An 80-frame servo motor has to sit on a welding robot's elbow, whose opening is larger than the motor's pilot so that the reducer's bolts can be reached. This part bridges the two. The elbow offers a bore of 96.03 mm and round it a flat seat in a Ø124 recess, with four M5 threads on a 113 mm circle at 0, 90, 180 and 270°. The motor has a 70 mm pilot 3 mm long and four M5 clearance holes on a 90 mm circle at 45° to those threads; its face must stand 12 mm above the seat. That face brings its own O-ring, in a groove from Ø71.2 to Ø76.6, which needs a flat face to seal on. Its pinion meshes with three gears centred on the bore, so the motor must run true to it. The far side is full of grease. The motor weighs 3.6 kg and gives 9.5 N m at peak. Each robot has one, and 400 are built a year.

Concentricity matters most, so the piece is turned: a 12 mm disc with a Ø96 spigot 3 mm long for the elbow, and a bore of 70.03 mm for the motor's pilot. The 0.03 mm of play lets the pilot centre the pinion. Thick 6061-T6 tube wastes little metal at the bore and weighs little.

The outside is 123.5 mm, which drops into the recess. Four 5.5 mm holes on the 113 mm circle lie beside the flats of the motor's square frame, so their screws are reached past it.

The motor's M5 threads are 9.5 mm deep and stop 2.5 mm above the seat's level, so grease can't creep out along them. A groove 2.5 wide and 1.6 deep on a 102 mm circle holds an O-ring between spigot and screws. The groove is milled, and the holes are drilled and tapped in a jig.

The model, in CadQuery:

```python
"""J3 motor plate. Takes the 80 frame; z = 0 lies on the elbow, and its spigot centres it on the reducer."""

import cadquery as cq

LEAD = 0.5
FIT = 0.03
CLEAR = {3: 3.4, 4: 4.5, 5: 5.5, 6: 6.6, 8: 9, 10: 11, 12: 13.5}
MID_PILOT, MID_CIRCLE, MID_SCREW = 70, 90, 5  # 1 kW, J3
ADAPTER_D = 124
ADAPTER_T = 12
ADAPTER_SPIGOT = 3
ADAPTER_CIRCLE = 113
ADAPTER_GROOVE = (102, 2.5, 1.6)
J3_ROOM = 96

r, pilot, spigot, end = ADAPTER_D / 2 - 0.25, (MID_PILOT + FIT) / 2, J3_ROOM / 2, -ADAPTER_SPIGOT
plate = (
    cq.Workplane("XZ")
    .polyline(
        [
            (pilot, end),
            (spigot - LEAD, end),
            (spigot, end + LEAD),
            (spigot, 0),
            (r - LEAD, 0),
            (r, LEAD),
            (r, ADAPTER_T),
            (pilot + LEAD, ADAPTER_T),
            (pilot, ADAPTER_T - LEAD),
        ]
    )
    .close()
    .revolve(360, (0, 0, 0), (0, 1, 0))
)
plate = (
    plate.faces(">Z")
    .workplane(origin=(0, 0, 0))
    .polarArray(ADAPTER_CIRCLE / 2, 0, 360, 4)
    .hole(CLEAR[5], ADAPTER_T)
)
plate = (
    plate.faces(">Z")
    .workplane(origin=(0, 0, 0))
    .polarArray(MID_CIRCLE / 2, 45, 360, 4)
    .hole(MID_SCREW, ADAPTER_T - 2.5)
)
d, width, depth = ADAPTER_GROOVE
groove = cq.Workplane("XY").circle((d + width) / 2).circle((d - width) / 2).extrude(depth)

result = plate.cut(groove)
```
